- Job: carry the sealing edge of a CF40 vacuum port and close the port's tube to it, leak-tight, with no crevice open to the vacuum.
- Datum: the flange's mating face. All depths run back from it.
- Gasket: copper, standing 1 mm deep when clamped. Sealing edge on 41.9 mm diameter, 0.65 mm deep, outer slope 20 degrees.
- Bolt ring: surrounds this part with a 48.3 mm H8 bore. Its flat shoulder, from 42.6 mm diameter outward, bears on this part's back at 7.6 mm. It must turn by hand and slide on from behind without jamming, though it may hang 0.5 mm low.
- Tube: 304L, bore 38 mm, end 40.7 mm js9 outside for 3 mm, end face at 5 mm.
- Load: the shoulder pushes forward with 40 kN; the gasket pushes back.
- Environment: 1e-11 mbar inside, -200 to 450 °C.
- Quantity: 2,000 a year.

The 40 kN enters through the back slightly outside the line where the edge bites, so the section twists. I estimate 240 MPa peak hoop stress, to be tested. 316LN yields at about 280 MPa; 304L, at about 200, would not do. Those are yields at room temperature. At 450 °C 316LN yields at about 130 MPa, so the section would give if the full 40 kN lasted through the bake. The softening copper sheds some of it, but I don't know how much. The test must therefore include a bake with the bolts tight, then a leak test and a gauging of the edge's depth.

The part is turned from hollow bar, with the edge cut last so that nothing marks it. Bar inclusions run lengthwise, straight through the 3.8 mm between vacuum face and socket, so the bar must be clean.

The tube sits in a 40.8 mm socket, 2.6 mm deep, and is welded round the bore only. The crevice then opens to air.

The outside is 48.2 mm. A full-length cylinder would measure 48.55 mm on the diagonal and could wedge in the ring. A 3.2 mm cone leaves a 2.6 mm band, 48.29 mm at most. The cone's back is 46.4 mm across, small enough to enter a ring hanging 0.5 mm low.

The model, in FreeCAD:

```python
"""Knife-edge insert."""

import FreeCAD as App
import Part
from FreeCAD import Vector
from math import cos, radians, sin, tan

EDGE_BREAK = 0.3
INSERT_PLAY = 0.1  # on diameter; centres the knife edge in the gasket wall
SOCKET_PLAY = 0.1  # on diameter; lines up the two bores for the weld
RECESS_D = 48.3  # centres gasket and insert
SEAT_Z = 7.6  # the rib bears on the insert here
TUBE_D = 41
TUBE_WALL = 1.5
BORE = TUBE_D - 2 * TUBE_WALL
SOCKET_Z = 5  # the tube bottoms in the insert here
SPIGOT_D = 40.7  # the socket end is skimmed to size, as stock tube strays by 0.2
KNIFE_D = 41.9
KNIFE_Z = 0.65
KNIFE_LAND = 0.1  # left as turned, never deburred
AIR_FLANK = 20  # degrees to the face
VACUUM_FLANK = 70
FLOOR_Z = 1.2
INSERT_FILLET = 0.2  # at the foot of the knife edge and in the socket
INSERT_D = RECESS_D - INSERT_PLAY
CONE_L = 3.2
CONE_W = 0.9  # a side; picks up a ring that hangs on a level tube
BAND_Z = SEAT_Z - CONE_L
BACK_D = INSERT_D - 2 * CONE_W
SOCKET_D = SPIGOT_D + SOCKET_PLAY
LAND_OUT_R = (KNIFE_D + KNIFE_LAND) / 2
LAND_IN_R = (KNIFE_D - KNIFE_LAND) / 2
FLANK_Z = KNIFE_Z + (INSERT_D / 2 - LAND_OUT_R) * tan(radians(AIR_FLANK))
FLOOR_R = LAND_IN_R - (FLOOR_Z - KNIFE_Z) / tan(radians(VACUUM_FLANK))


def fillet_arc(r, z, start, end):
    """An arc of the fillet radius about (r, z), between two angles in degrees."""
    points = [Vector(r + INSERT_FILLET * cos(radians(a)), 0, z + INSERT_FILLET * sin(radians(a)))
              for a in (start, (start + end) / 2, end)]
    return Part.Arc(*points).toShape()


outside, socket, bore = INSERT_D / 2, SOCKET_D / 2, BORE / 2

# The fillet at the foot of the knife edge starts this far from the corner
setback = INSERT_FILLET * tan(radians(VACUUM_FLANK / 2))
foot = fillet_arc(FLOOR_R - setback, FLOOR_Z - INSERT_FILLET, 90, 90 - VACUUM_FLANK)
socket_corner = fillet_arc(socket - INSERT_FILLET, SOCKET_Z + INSERT_FILLET, 0, -90)

flanks = Part.makePolygon([
    foot.Vertexes[-1].Point,
    Vector(LAND_IN_R, 0, KNIFE_Z),
    Vector(LAND_OUT_R, 0, KNIFE_Z),
    Vector(outside, 0, FLANK_Z),
    Vector(outside, 0, BAND_Z),
    Vector(BACK_D / 2, 0, SEAT_Z),
    Vector(socket + EDGE_BREAK, 0, SEAT_Z),
    Vector(socket, 0, SEAT_Z - EDGE_BREAK),
    Vector(socket, 0, SOCKET_Z + INSERT_FILLET),
])
inside = Part.makePolygon([
    Vector(socket - INSERT_FILLET, 0, SOCKET_Z),
    Vector(bore, 0, SOCKET_Z),
    Vector(bore, 0, FLOOR_Z),
    Vector(FLOOR_R - setback, 0, FLOOR_Z),
])

section = Part.Face(Part.Wire([foot] + flanks.Edges + [socket_corner] + inside.Edges))

result = section.revolve(Vector(0, 0, 0), Vector(0, 0, 1), 360)
Part.show(result)
```
